Please design one half of the housing for a toy robot's drive motor; a second half closes against it on the middle plane. Measure from the output shaft's axis, on that plane: x toward the shaft end, y up, z outward.

The gearbox is 22.5 mm high and 18.8 mm thick, from x = -26.3 to 11.3, with a lug on to x = 17. It has 3 mm holes at x = -20.5, y = ±8.75. The motor behind it ends at x = -53. A power socket with a 6 mm round nose and a 7.6 mm square body, 8 mm long, looks out at x = -66, y = 1.5. A disc of 24 mm with a 26.4 mm flange behind it turns on the shaft and shows outside.

The housing hangs on a chassis beam that lies within 3.9 mm of z = 0, by 4.8 mm pins along z at x = -56 and -40, y = 18.5. They carry up to 8 N and 11.2 N. The chassis floor lies at y = 22.5, and at 17.2 beyond x = -10. The wheel starts at z = 18. We build 20,000 a year.

The shaft, the gearbox's holes and the chassis pins lie along z, so the half is an ABS injection moulding with 1.5 mm walls that opens that way.

A slim body covers the motor, and a 32 mm drum covers the gearbox's shaft end. The drum ends at z = 17, 1 mm short of the wheel. Its 25.4 mm bore leaves 0.7 mm round the disc, and the disc's flange laps 0.5 mm behind the edge, so the disc can't come out.

On top stands a lug, from z = 4.1 to 11.9, beside the beam. It has three pin holes along z, two of which match the chassis pins, and two more from above for building, which need a side core in the mould. Its top reaches y = 22.4, just under the floor.

Two pegs of 2.85 mm enter the gearbox's holes and take the motor's reaction. A rib 0.1 mm from the socket's square body stops it turning, and a wall behind it takes the plug's push. Two screw holes near opposite ends, one of them sunk, and a dowel hole join the halves.

CAD program (CadQuery, mm):

```python
"""Motor case screw half."""

import math
import cadquery as cq

LEAN, CORE_LEAN = math.tan(math.radians(0.6)), math.tan(math.radians(1))  # draft of walls, and of bosses and holes
CLEAR_D, SINK_D = 2.4, 4.6
TOWER_D = 7  # round a sunk head
PITCH = 8
BEAM = 7.8  # width and thickness
HALF = BEAM / 2
HOLE_D, RECESS_D, RECESS_AT = 4.9, 6.2, 3.1  # the recess begins this far from a beam's middle
HOLE_LEAN = math.tan(math.radians(0.7))
RING_D, TUBE_D, POCKET_W, WEB = 7.9, 7.1, 4.6, 1.8  # coring between the holes
WINDOW_W, WINDOW_H, WINDOW_PAST = 6, 1.3, 2.95  # room for a pin's lip at the bottom of a blind hole, and how far it runs past the axis
WINDOW_AT = RECESS_AT + WINDOW_H / 2 - 0.05
JACK_HOLE = 6
WHEEL_Z = -18.5
CASE_L, CASE_H, CASE_HALF, CASE_R, CASE_EDGE, CASE_WALL = 66, 27.8, 12.2, 8.5, 3.5, 1.5
DRUM_D, DRUM_HALF = 32, 17
DRUM_BORE = 25.4  # clears the disc when the robot's weight takes up the play of the gearbox and its shaft
PAD_FRONT, PAD_H, PAD_OUT = -51, 11, 2.2
LUG_AT, LUG_IN = -5 * PITCH, PITCH - HALF
NOSE_SCREW = (-59, -7)
NOSE_SCREW_Z = 2.5
EAR_AT = (15, 10.5)
EAR_D = 5.4
EAR_HALF = 10
DOWEL_AT, DOWEL_BOSS, DOWEL_HALF, DOWEL_D = (-41, -14.1), 4.1, 9, 1.6
INLET_Y, INLET_W, INLET_L, INLET_RIB = 1.5, 7.6, 8, 2.4
KEY_T, KEY_W, KEY_PLAY = 1.2, 7, 0.1  # a rib in each half lies against the socket's square body, so that its plug can't turn it
BLISTER_END, BLISTER_W, BLISTER_HALF = 18.9, 9.2, 5.6  # past the drum toward +x, over the gearbox's lug
TT_T = 18.8
TT_HOLES, TT_HOLE_D = [(-20.5, 8.75), (-20.5, -8.75)], 3
FOOT_L = 5 * PITCH - 0.2
PEG_L = 3
SIDES = (1, -1)


def section(*size):
    """A circle by its diameter, or a rectangle by width, height and corner radius."""
    if len(size) == 1:
        return cq.Sketch().circle(size[0] / 2)
    width, height, radius = size
    sketch = cq.Sketch().rect(width, height)
    return sketch.vertices().fillet(radius).reset() if radius else sketch


def drafted(axis, stations, size, *places, lean=LEAN):
    """A boss, rib or pocket with draft. It has its size at the first station and narrows toward the others (one on each side at most)."""
    root, *tips = stations
    bodies = cq.Workplane()
    for u, v in places or [(0, 0)]:
        for tip in tips:
            way = 1 if tip > root else -1
            if axis == "Z":
                plane = cq.Plane((u, v, root), (1, 0, 0), (0, 0, way))
            else:
                plane = cq.Plane((u, root, v), (1, 0, 0), (0, way, 0))
            bodies = bodies.union(
                cq.Workplane(plane)
                .placeSketch(section(*size))
                .extrude(abs(tip - root), taper=math.degrees(math.atan(lean)))
            )
    return bodies


def posts(axis, root, tip, d, *places):
    """Round bosses or holes with draft, d across at the tip."""
    return drafted(axis, (root, tip), (d + 2 * CORE_LEAN * abs(tip - root),), *places, lean=CORE_LEAN)


def tapered_holes(axis, waist, mouth, *places, d=HOLE_D):
    return drafted(axis, (mouth, waist), (d + 2 * HOLE_LEAN * abs(mouth - waist),), *places, lean=HOLE_LEAN)


def recesses(axis, middle, way, *places, d=RECESS_D):
    return posts(axis, middle + way * PITCH / 2, middle + way * RECESS_AT, d, *places)


def pin_holes(axis, middle, *places, mouths=SIDES):
    """Holes for pins through a beam's thickness. Each widens toward its mouths, which have a recess for the pin's lip."""
    waist = middle if len(mouths) == 2 else middle - mouths[0] * PITCH / 2
    holes = cq.Workplane()
    for way in mouths:
        holes = holes.union(tapered_holes(axis, waist, middle + way * PITCH / 2, *places))
        holes = holes.union(recesses(axis, middle, way, *places))
    return holes


def coring(top=PITCH / 2 + 0.2, bottom=WEB / 2):
    """The pocket between two holes along z that lie 2 pitches apart on x; it passes over the cross hole between them."""
    return (
        drafted("Z", (top, bottom), (2 * PITCH - 4, POCKET_W, 0), lean=CORE_LEAN)
        .cut(posts("Z", 0, top, RING_D, (-PITCH, 0), (PITCH, 0)))
        .cut(cq.Workplane("XZ").circle(TUBE_D / 2).extrude(PITCH, both=True))
    )


def case_skin(inset=0.0):
    """One half of the motor case's skin, widest at the lug's inner face; with an inset, the room in it."""
    stations = (LUG_IN, 0) if not inset else (0,)
    body = (
        drafted("Z", (*stations, CASE_HALF - inset), (CASE_L + 2 - 2 * inset, CASE_H - 2 * inset, CASE_R - inset), (1 - CASE_L / 2, 0))
        .faces(">Z").edges().fillet(CASE_EDGE - inset)
    )
    drum = (
        drafted("Z", (*stations, DRUM_HALF - inset), (DRUM_D - 2 * inset,))
        .faces(">Z").edges().fillet(0.3 if inset else 1)
    )
    blister = drafted("Z", (*stations, BLISTER_HALF - inset), (BLISTER_END - 2 * inset, BLISTER_W - 2 * inset, 3.5 - inset), (BLISTER_END / 2, 0))
    pad = (
        cq.Workplane("XY", origin=(PAD_FRONT / 2, 0, CASE_HALF - 0.5 - inset))
        .placeSketch(
            section(-PAD_FRONT - 2 * inset, PAD_H + 0.8 - 1.8 * inset, 2),
            section(-PAD_FRONT - 3 - 2 * inset, PAD_H - 0.6 - 1.8 * inset, 1.5).moved(cq.Location((0, 0, PAD_OUT + 0.5))),
        )
        .loft(ruled=True)
    )
    return body.union(drum).union(blister).union(pad)


def lug_windows():
    """Room for a pin's lip under the lug's upright holes, open toward its inner face"""
    return drafted("Z", (LUG_IN - 0.1, PITCH + WINDOW_PAST), (WINDOW_W, WINDOW_H, 0), *[(LUG_AT + s * PITCH, -WHEEL_Z - WINDOW_AT) for s in SIDES])


def turned_peg(place, root, tip, d, lead=0.3):
    """A peg along z with a lead-in."""
    return cq.Workplane("XY", origin=(*place, tip)).circle(d / 2).extrude(root - tip).faces("<Z").edges().chamfer(lead)


lug_y, inner = -WHEEL_Z, CASE_HALF - CASE_WALL
lug_low, lug_top = CASE_H / 2 - CASE_EDGE - 0.5, lug_y + HALF
inlet_back, rib_low, rib_top = CASE_WALL + INLET_L - CASE_L + 0.2, INLET_Y + 0.5, CASE_H / 2 - CASE_WALL + 0.3

lug = drafted("Z", (LUG_IN, PITCH + HALF), (FOOT_L, lug_top - lug_low + 2 * HALF, HALF), (LUG_AT, (lug_top + lug_low) / 2 - HALF))
pockets = coring().mirror("XY", union=True)
for s in SIDES:
    lug = lug.cut(pockets.translate((LUG_AT + s * PITCH, lug_y, PITCH)))
lug = (
    lug.cut(pin_holes("Z", PITCH, *[(LUG_AT + k * 2 * PITCH, lug_y) for k in (-1, 0, 1)]))
    .cut(pin_holes("Y", lug_y, *[(LUG_AT + s * PITCH, PITCH) for s in SIDES], mouths=[1]))
    .cut(lug_windows())
)

case = (
    case_skin()
    .union(lug)
    .union(drafted("Z", (LUG_IN, 0, EAR_HALF), (EAR_D,), EAR_AT))
    .union(drafted("Z", (LUG_IN, 0, DOWEL_HALF), (DOWEL_BOSS,), DOWEL_AT))
    .cut(case_skin(CASE_WALL))
    .cut(cq.Workplane("XY", origin=(0, 0, DRUM_HALF - CASE_WALL - 1)).circle(DRUM_BORE / 2).extrude(CASE_WALL + 1))
    .cut(cq.Workplane("YZ", origin=(-CASE_L - 1, INLET_Y, 0)).circle((JACK_HOLE + 0.1) / 2).extrude(CASE_WALL + 1.3))
)

# Seats and pegs for the gearbox, a wall behind the socket and a rib beside it, screw bosses and a dowel
case = case.union(posts("Z", inner + 0.5, TT_T / 2 + 0.15, TT_HOLE_D + 1.6, *TT_HOLES))
for at in TT_HOLES:
    case = case.union(turned_peg(at, TT_T / 2 + 0.15, TT_T / 2 - 2.5, TT_HOLE_D - 0.15, 0.6))
case = (
    case.union(drafted("Z", (inner + 0.5, 1), (INLET_RIB, rib_top - rib_low, 0), (inlet_back + INLET_RIB / 2, (rib_top + rib_low) / 2)))
    .union(drafted("Z", (inner + 0.5, INLET_W / 2 + KEY_PLAY), (KEY_T, KEY_W, 0), (inlet_back - INLET_L / 2, INLET_Y)))
    .union(posts("Z", inner + 0.2, 0, TOWER_D - 0.2, NOSE_SCREW))
    .cut(posts("Z", CASE_HALF, NOSE_SCREW_Z, SINK_D, NOSE_SCREW))
    .cut(cq.Workplane("XY", origin=(*NOSE_SCREW, 0)).circle(CLEAR_D / 2).extrude(NOSE_SCREW_Z))
    .cut(posts("Z", 0, EAR_HALF, CLEAR_D, EAR_AT))
    .cut(posts("Z", 0, PEG_L + 0.5, DOWEL_D + 0.2, DOWEL_AT))
)

result = case
```
